- Job: carries a foot pedal's turn to two brake cams, one at each rear wheel of a 130 kg medical cart.
- Datum: the cart's middle, along the shaft's axis.
- It turns in plain 12.3 mm holes in two steel side plates, each 8 mm thick, with outer faces at 226 mm left and right.
- The cams are 20 mm thick, bored 12.1 mm, and fill 227 to 247 mm on each side. Their noses point the same way.
- The pedal's lever is 8 mm thick, bored 12.1 mm, centred 212 mm to the left, and stands 141 degrees from the noses, counterclockwise as seen from the lever's end of the shaft.
- A foot presses 115 N at 90 mm: 10.4 N m, shared by the cams. They must stay within 2 degrees of each other.
- Indoor use, floors mopped. 60 a year.

The bores ask for a 12 mm shaft, and bright S235 bar already has that size and finish. So it is only sawn to 494 mm, flush with the cams' outer faces, cross drilled and zinc plated.

Twist decides whether 12 mm is enough. The far cam is 449 mm from the lever and takes 5.2 N m: 5,200 x 449/(80,000 x 2,036) = 0.014 rad, or 0.8 degrees.

Cams and lever are held by 4 mm cross pins in reamed holes, at 237 mm on both sides and at 212 mm on the left. A pin can't slip round as a set screw can. Each pin runs square to its nose or lever, so the lever's hole is turned 39 degrees from the other two. The lever's pin takes the whole 10.4 N m, and sees 10,400/12 = 870 N at each shear plane, about 69 MPa.

The model, in CadQuery:

```python
"""Brake shaft."""

import math
import cadquery as cq

HOOD_W = 462
HOOD_T = 1.5
HOOD_ROOM = 3.5  # all round, between the welded hood and the welded chassis and column
CHASSIS_T = 8
CHASSIS_W = HOOD_W - 2 * (HOOD_T + HOOD_ROOM + CHASSIS_T)
SIDE_X = CHASSIS_W / 2 + CHASSIS_T
BRAKE_D = 12
CROSS_PIN = 4
CAM_T = 20
CAM_GAP = 1
CAM_AT = 216
BRAKE_LEVER_AT = 75
BRAKE_HALF = SIDE_X + CAM_GAP + CAM_T
CAM_X = (CAM_T / 2 - BRAKE_HALF, BRAKE_HALF - CAM_T / 2)
BRAKE_LEVER_X = 2 + CHASSIS_T / 2 - CHASSIS_W / 2  # on the left, as the cart's mains and console leads plug in on the right


def sin(degrees):
    return math.sin(math.radians(degrees))


def cos(degrees):
    return math.cos(math.radians(degrees))


CROSS_PINS = [*[(x, 0) for x in CAM_X], (BRAKE_LEVER_X, BRAKE_LEVER_AT - CAM_AT)]  # place and angle on the shaft

shaft = cq.Workplane("YZ").circle(BRAKE_D / 2).extrude(BRAKE_HALF, both=True)
for x, angle in CROSS_PINS:
    across = cq.Plane(origin=(x, 0, 0), xDir=(1, 0, 0), normal=(0, cos(angle), sin(angle)))
    shaft = shaft.cut(cq.Workplane(across).circle(CROSS_PIN / 2).extrude(BRAKE_D, both=True))

result = shaft
```
